- Holds a frameless motor, its bearing, brake and encoder against a robot's shoulder reducer.
- Datum: reducer's input face, z 0, pointing outward along the shaft.
- Cheek: bore 84 across, its floor at z 6.5, with an opening 70 across. In that opening a centring ring, 66 inside, ends at z 4.3. Eight M4 screws on 77 pass housing and cheek into the reducer.
- Stator: 69 across, laminations z 4.5 to 21.5, windings 63 across and 3 beyond each end, 1.5 clear of metal. The rotor runs with 0.4 of air gap.
- Ball bearing 20 x 27 x 4 from z 26. The shaft's front end runs in the reducer.
- Brake: 53.5 across, face at z 31, four M3 on 48.
- Leads leave the rear winding outward, 30.5 from the shaft's axis, 22.5° to the rear of straight down.
- An outer cover needs an M3 thread at z 33.5, 13 forward and 35.2 above the shaft.
- Torque 2.7 N m at the motor, at the peak; 3,000 a year.

An air gap of 0.4 mm leaves no room for runout. I turn the stator's bore, the bearing's seat and the outside in one chucking, from 6061-T6 bar, as the shaft's front end runs in the reducer, which is centred by the cheek. Stator and bearing are then bonded in.

The outside, 83.98 mm, centres in the cheek. The laminations rest on a shoulder at z 21.5. Behind it the bore narrows to 66 mm, which keeps 1.5 mm round the winding, and the floor begins 1.5 mm beyond the winding's end. That floor, 5 mm thick, carries the bearing and the brake's threads. A shallow recess in its back centres the brake.

The eight long screws run through the wall between stator and outside, with about 1.7 mm of metal inside them and 1.2 mm outside. One set of screws so holds housing, cheek and reducer.

The leads pass the floor in an open slot, 6 mm wide. The wall in front of it is closed, so they are threaded through as the stator goes in, and get their plug afterwards. The cover's M3 thread is in the end face.

The part in FreeCAD (millimetres):

```python
"""A2 motor housing. z counts from the reducer's input face, outward along the shaft; x points forward and y down."""

import math

import FreeCAD as App
import Part
from FreeCAD import Vector

A2_HEIGHT = 330
PITCH = {2.5: 0.45, 3: 0.5, 4: 0.7, 5: 0.8}
CLEAR = {2.5: 2.9, 3: 3.4, 4: 4.5, 5: 5.5, 8: 9}
PLAY = 0.02  # off a pilot's diameter
BOND = 0.04  # between the diameters of a bonded seat
MOTOR_OUTER = 69
END_WINDING, WINDING_GAP = 3, 1.5  # beyond both ends of the laminations, and from there to any metal
ROTOR_BEARING_OUTER, ROTOR_BEARING_WIDTH = 27, 4  # 6704
BRAKE_OUTER = 53.5
BRAKE_PCD = 48
COLUMN_SEAT = 42
COLUMN_SEAM = 69
COLUMN_TOP_SCREW = (13, A2_HEIGHT + 35.2)
A2_PCD = 77
A2_HOUSING = 84
A2_FACE = 35.5
UP = Vector(0, 0, 1)


def circle(z, pcd, count):
    """The points of a bolt circle."""
    angles = [2 * math.pi * k / count for k in range(count)]
    return [Vector(pcd / 2 * math.cos(a), pcd / 2 * math.sin(a), z) for a in angles]


def turned(profile):
    """A profile of (radius, z), revolved about z."""
    points = [Vector(r, 0, z) for r, z in profile]
    face = Part.Face(Part.makePolygon(points + points[:1]))
    return face.revolve(Vector(0, 0, 0), UP, 360)


def drill(point, d, depth):
    return Part.makeCylinder(d / 2, depth + 0.2, point - UP * depth, UP)


def tap(point, d, depth):
    r, pitch = d / 2, PITCH[d]
    core, past = r - pitch / 2, depth + 3 * pitch
    tip = -past - core * math.tan(math.radians(20))
    tool = turned([(0, 0.2), (r, 0.2), (r, -depth), (core, -depth), (core, -past), (0, tip)])
    return tool.translated(point)


start, bearing, brake, lead = COLUMN_SEAT - A2_FACE, 26, 31, 112.5
LEAD_SLOT = 6

# The shoulder that the laminations stand on.
shoulder = bearing - WINDING_GAP - END_WINDING

# Where the leads leave the rear end winding.
lead_outlet = Vector(MOTOR_OUTER / 2 - 2 * WINDING_GAP - 1, 0, bearing - WINDING_GAP)

outer, stator, seat = (A2_HOUSING - PLAY) / 2, (MOTOR_OUTER + BOND) / 2, (ROTOR_BEARING_OUTER + BOND) / 2
lip, end = bearing + ROTOR_BEARING_WIDTH, COLUMN_SEAM - A2_FACE
room = MOTOR_OUTER / 2 - WINDING_GAP
recess = BRAKE_OUTER / 2 + 0.05

outer_line = [(outer - 0.5, start), (outer, start + 0.5), (outer, end - 0.5), (outer - 0.5, end)]
inner_line = [
    (stator + 0.5, start), (stator, start + 0.5), (stator, shoulder), (room, shoulder), (room, bearing),
    (seat + 0.3, bearing), (seat, bearing + 0.3), (seat, lip), (seat - 1, lip), (seat - 1, brake),
    (recess, brake), (recess, end - 0.5), (recess + 0.5, end),
]
blank = turned(outer_line + inner_line[::-1])

# The leads pass the floor in an open slot, and lie within the housing's diameter while the drive goes in.
slot = Part.makeBox(18, LEAD_SLOT, end - bearing + WINDING_GAP + 0.5, lead_outlet + Vector(7 - 18 / 2, -LEAD_SLOT / 2, 0))
corners = [e for e in slot.Edges if e.BoundBox.ZLength > 1]
slot = slot.makeFillet(2.6, corners)
slot.rotate(Vector(0, 0, 0), UP, lead)

screws = [drill(p, CLEAR[4], end - start + 0.5) for p in circle(end, A2_PCD, 8)]
brake_threads = [tap(p, 3, brake - bearing + 1) for p in circle(brake, BRAKE_PCD, 4)]
cover_thread = tap(Vector(COLUMN_TOP_SCREW[0], A2_HEIGHT - COLUMN_TOP_SCREW[1], end), 3, 7.5)

result = blank.cut([slot, *screws, *brake_threads, cover_thread])
Part.show(result)
```
